A breaker's closing spring is compressed by a cam, through a 22 mm roller directly above the cam's shaft: the roller's axis starts 33 mm above the shaft's and must rise 28 mm while the force grows from 1.1 to 3.6 kN. The shaft is 20 mm with a flat 8.5 mm from its axis, which before charging is a quarter turn short of facing the roller, and the roller's two cheeks leave 8.8 mm between them. A ratchet turns it 203 degrees to a latch, where the spring must already be pushing it onward; when released it finishes the turn, driven by the spring. The shop will make 1,000 a year, for 5,000 operations each.

The hand feels force times slope, so the rise shouldn't be even. It is steep at first, while the spring is weak, and flattens toward the top where the spring pushes three times as hard. The radius grows from 22 to 50 mm over 177 degrees.

The crest passes under the roller 16 degrees before the latch stops the shaft. From there the spring drives the cam against the latch, and on release it turns the shaft without any other help. The falling side takes 171 degrees, so the energy comes out over nearly half a turn, and a 12 degree rest at the smallest radius joins the two.

I mill it from 8 mm wear steel of 450 HB. It comes hard, so nothing distorts the flatted bore afterwards, and the rolling face needs no further treatment. At the smallest radius there are still 12 mm of steel round the shaft. The bore has 0.06 mm of play, and is bonded to the shaft.

CAD program (CadQuery, mm):

```python
"""Charging cam. Its crest passes the roller just before the latch stops the shaft.
Drawn before charging: z runs along the shaft, the roller lies toward +Y, and the shaft turns counterclockwise as seen from +Z."""

import math
import cadquery as cq

SHAFT = 20
SHAFT_FLAT = 8.5
HUB_SLIP = 0.06
CHARGED = 203
CHARGING_CAM = (22, 50)
CAM_WIDE = 8


def polar(radius, angle, centre=(0, 0)):
    return (centre[0] + radius * math.cos(math.radians(angle)), centre[1] + radius * math.sin(math.radians(angle)))


def flatted(body, play, flat=SHAFT_FLAT):
    """Cuts a bore for a shaft with a driving flat."""
    radius, x = (SHAFT + play) / 2, flat + play / 2
    y = math.sqrt(radius**2 - x**2)
    return body.moveTo(x, -y).threePointArc((-radius, 0), (x, y)).close().cutThruAll()


def flank(start, end, first, last, lead):
    """A harmonic rise from one radius to another between two angles; with a lead under 1 it is steep at first and gentle at the end."""
    return [polar(first + (last - first) * (1 - math.cos(math.pi * (k / 18) ** lead)) / 2, start + (end - start) * k / 18) for k in range(1, 19)]


(low, high), crest = CHARGING_CAM, 90 - CHARGED + 16
cam = (
    cq.Workplane("XY")
    .moveTo(*polar(low, 92))
    .threePointArc(polar(low, 86), polar(low, 80))
    .spline(flank(80, crest, low, high, 0.65), includeCurrent=True)
    .spline(flank(crest, 92 - 360, high, low, 1.1), includeCurrent=True)
    .close()
    .extrude(CAM_WIDE)
)

result = flatted(cam, HUB_SLIP)
```
